In a robot's wrist this shaft takes the drive from a bevel gear to a toothed-belt pulley: 19 N m at most, at up to 2,600 rpm, 400 a year. Distances count along it from the bevel's apex. The gear, bored 25 mm with a 4 mm keyway, sits at 19–40 with a 1 mm shim behind it; two 25 x 47 x 12 mm ball bearings sit at 41–53 and 90–102; a lip seal for a 30 mm shaft runs at 81–88, with oil on the gear's side; a loose spacer fills 102–130, and the pulley, also bored 25 mm with a 4 mm keyway, sits at 130–152. The belt pulls sideways with about twice its 590 N of drive.

Gear, bearings and pulley all have 25 mm bores, so the shaft is 25 mm at both ends with a 30 mm land between the bearings. The land's shoulders, at 53 and 90, place both inner rings, and its surface carries the seal.

Strength is no worry. A pull of 1.18 kN, 46 mm beyond the outer bearing's middle, gives 54 N m and 35 MPa of bending; the torque adds 6 MPa.

The shaft is turned from heat-treated 42CrMo4. The land is hardened where the lip rubs, and the seats are ground 0.012 mm over 25 so that the inner rings sit tight. Two keyways, 4 mm wide and 2.5 mm deep, carry the torque.

A circlip groove at 152 holds the pulley against the spacer, and the shaft ends 3 mm beyond it, at 155.

The model, in CadQuery:

```python
"""A5 cross shaft."""

import cadquery as cq

LEAD_IN = 0.5
TIGHT = 0.02  # goes onto a pressed seat
SNUG = 0.012  # goes onto a ground shaft (k5), and comes off the bore of a hub that is pressed on it
SEALS = {"Cartridge seal": (30, 42, 7)}  # shaft, seat, width
BEARINGS = {"6005": (25, 47, 12)}  # bore, outside, width
MITRE_TOE = 19
MITRE_BACK = 41
CARTRIDGE_END = 102
JOURNAL = BEARINGS["6005"][0] + SNUG
COLLAR = (MITRE_BACK + BEARINGS["6005"][2], CARTRIDGE_END - BEARINGS["6005"][2])
KEY_W, KEY_L, KEY_DEPTH = 4, 16, 2.5  # DIN 6885 A, in a small size that spares the hollow shafts
PULLEY_W = 20
PULLEY_HUB = 2
PULLEY_AT = 130
CIRCLIP = {25: (23.9, 1.2, 1.3)}  # DIN 471: groove, thickness, groove width
PULLEY_END = PULLEY_AT + PULLEY_HUB + PULLEY_W
GEAR_KEY = (MITRE_TOE + MITRE_BACK) / 2
PULLEY_KEY = PULLEY_END - PULLEY_W / 2 - 1
LAND_D = SEALS["Cartridge seal"][0] - TIGHT  # hardened and ground for a seal's lip


def turned(d, start, end):
    """A round piece along Z with a lead-in on both ends."""
    return (
        cq.Workplane("XY", origin=(0, 0, start))
        .circle(d / 2)
        .extrude(end - start)
        .edges("%CIRCLE")
        .chamfer(LEAD_IN)
    )


groove_d, _, groove_w = CIRCLIP[25]
groove = (
    cq.Workplane("XY", origin=(0, 0, PULLEY_END))
    .circle(JOURNAL / 2 + 1)
    .circle(groove_d / 2)
    .extrude(groove_w)
)

# DIN 6885 keyways on the +x side
keyways = (
    cq.Workplane("YZ", origin=(JOURNAL / 2 - KEY_DEPTH, 0, 0))
    .pushPoints([(0, GEAR_KEY), (0, PULLEY_KEY)])
    .slot2D(KEY_L, KEY_W, 90)
    .extrude(KEY_W)
)

shaft = (
    turned(JOURNAL, MITRE_TOE, PULLEY_END + 3)
    .union(turned(LAND_D, *COLLAR))
    .cut(groove)
    .cut(keyways)
)

result = shaft
```
